- Carries a tracked vehicle on the inside of its rubber belt.
- Datum: the belt's middle plane.
- The belt's running face is 84 mm wide. A double row of guide horns stands up from its middle, 42 mm wide over both rows at the root and 20 mm high.
- Side plates stand 80 mm apart. A beam lies 116 mm above the running face.
- It turns on two bearings, 20 x 47 x 14 mm, their outer faces 60 mm apart, with a 47 x 7 mm shaft seal outside each.
- Worst load: 4.6 kN, half the loaded vehicle on one roller. About 100 rpm.
- Mud, grit and standing water.
- 1,600 a year.

The guide horns decide the form: two treads with a waist between them. The gap is 47 mm at the treads, 2.5 mm clear of the horns on each side, and the 64 mm waist leaves 3 mm above their tips. At 110 mm diameter the roller passes 6 mm under the beam.

Turned from bar, each would start at 5.2 kg and end near 2.3. At 1,600 a year a pattern pays, so it is sand cast in grey iron with a core. The waist stays as cast; treads, faces and bore are turned.

The bore is one straight 47 mm seat, cut in one pass so that both bearings line up. Circlip grooves set the bearings' depth, with 7 mm of iron left outside them under the waist. The roller is 76 mm long, so each seal sits 1 mm inside its end.

The model, in build123d:

```python
"""Roller. Its two treads straddle the track's guide horns."""

from build123d import *

CHAMFER = 0.5
CAST_R = 5
ROLLER_D = 110
ROLLER_WAIST_D = 64
ROLLER_GAP = 47
ROLLER_WAIST = 39
HUB_L = 76
BEARING_SPAN = 60
SEAT_FIT = 0.02
ROLLER_HUB = dict(bore=20, outside=47, width=14, ring=28.6, collar=26, sleeve=28, groove=49.5, groove_w=1.85, clip=1.75)
CUT = Mode.SUBTRACT


def outline(*corners, mode=Mode.ADD):
    """A closed outline in the open sketch. A corner is (x, y), or (x, y, radius) if it is rounded."""
    with BuildSketch() as shape:
        Polygon(*[corner[:2] for corner in corners], align=None)
        for x, y, radius in [corner for corner in corners if len(corner) == 3]:
            fillet(shape.vertices().sort_by_distance((x, y, 0))[0], radius)
    add(shape.sketch, mode=mode)


def both_ways(half):
    """A profile (r, z) that is given above z = 0, followed by its mirror image."""
    return [*half, *[(r, -z, *rest) for r, z, *rest in reversed(half) if z]]


def clip_seat(hub):
    """How far a circlip's inner face lies from the middle of its wheel."""
    return BEARING_SPAN / 2 - hub["width"] - hub["clip"]


def bearing_bore(hub):
    """One straight seat, bored in one pass. From each end a bearing is pressed down onto its circlip, and a seal onto the bearing's outer ring."""
    r, groove, end = (hub["outside"] - SEAT_FIT) / 2, clip_seat(hub), HUB_L / 2
    with BuildSketch(Plane.XZ) as section:
        outline(*both_ways([(0, end), (r + CHAMFER, end), (r, end - CHAMFER), (r, groove + hub["groove_w"]), (hub["groove"] / 2, groove + hub["groove_w"]), (hub["groove"] / 2, groove), (r, groove)]))
    revolve(section.sketch, mode=CUT)


r, end, edge = ROLLER_D / 2, HUB_L / 2, 2 * CHAMFER
with BuildPart() as wheel:
    with BuildSketch(Plane.XZ):
        outline(*both_ways([(0, end), (r - edge, end), (r, end - edge), (r, ROLLER_GAP / 2), (ROLLER_WAIST_D / 2, ROLLER_WAIST / 2, CAST_R)]))
    revolve()
    bearing_bore(ROLLER_HUB)

result = wheel.part
```
